A driverless pallet truck watches its path with a safety laser scanner, which hangs upside down in an opening of the front skirt. Design the piece that carries it from the truck's deck. Heights are from the floor, x from the centre line.
- The deck is steel; its underside is at 267.3 mm.
- The scanner weighs 1.2 kg. Its flat back stands upright and has four M5 threads, 9 mm deep, at x = ±36 and heights 170 and 226.
- Its lead runs straight back at x = 0, height 215, and needs a bushed hole of 24 mm.
- The scanner looks out below height 140; nothing may hang into that view.
- It must keep its aim through years of driving over floor joints.
- 100 a year.

The scanner needs one flat, upright face under the deck, so a single plate welded on by its upper edge is enough. A bent bracket would add a fold whose angle tilts the scan. The weld's pull can tilt it too, and each degree moves the scan 17 mm up or down per metre. So the plate is welded along both faces, then checked with a square against the deck and pressed true if needed.

It is laser cut from 9.53 mm S355, 110 mm wide, and reaches from the deck down to 150 mm. That leaves 10 mm above the scanner's view and 20 mm below the lower screws. The lower corners are rounded to 8 mm.

Four 5.5 mm holes let M5 screws come from behind. An M5 × 16 passes the plate and reaches 6.5 mm into the 9 mm threads, so it holds without bottoming. The 24 mm hole for the lead lies between the left and right screws. The weight is only 12 N, so the thickness serves stiffness and a sound weld, not strength.

The part in FreeCAD (millimetres):

```python
"""Scanner plate, drawn lying flat: x from the centre line, y the height from the floor, z from the plate's back toward the scanner."""

import FreeCAD as App
import Part
from FreeCAD import Vector


def corners_of(wide, high, at=(0, 0)):
    return [(at[0] + i * wide / 2, at[1] + j * high / 2) for i in (-1, 1) for j in (-1, 1)]


T10 = 9.53
T13 = 12.7
DECK = 280
UNDER = DECK - T13
SCANNER_SCREWS, SCANNER_PORT = corners_of(72, 56, (0, 198)), (0, 215)


def holes(diameter, points):
    """Round plain holes through the plate."""
    return [Part.makeCylinder(diameter / 2, T10 + 2, Vector(x, y, -1)) for x, y in points]


plate = Part.makeBox(110, UNDER - 150, T10, Vector(-55, 150, 0))
lower_corners = [e for e in plate.Edges
                 if abs(e.CenterOfMass.y - 150) < 0.01 and abs(e.CenterOfMass.z - T10 / 2) < 0.01]
plate = plate.makeFillet(8, lower_corners)
plate = plate.cut(holes(5.5, SCANNER_SCREWS) + holes(24, [SCANNER_PORT]))

result = plate
Part.show(result)
```
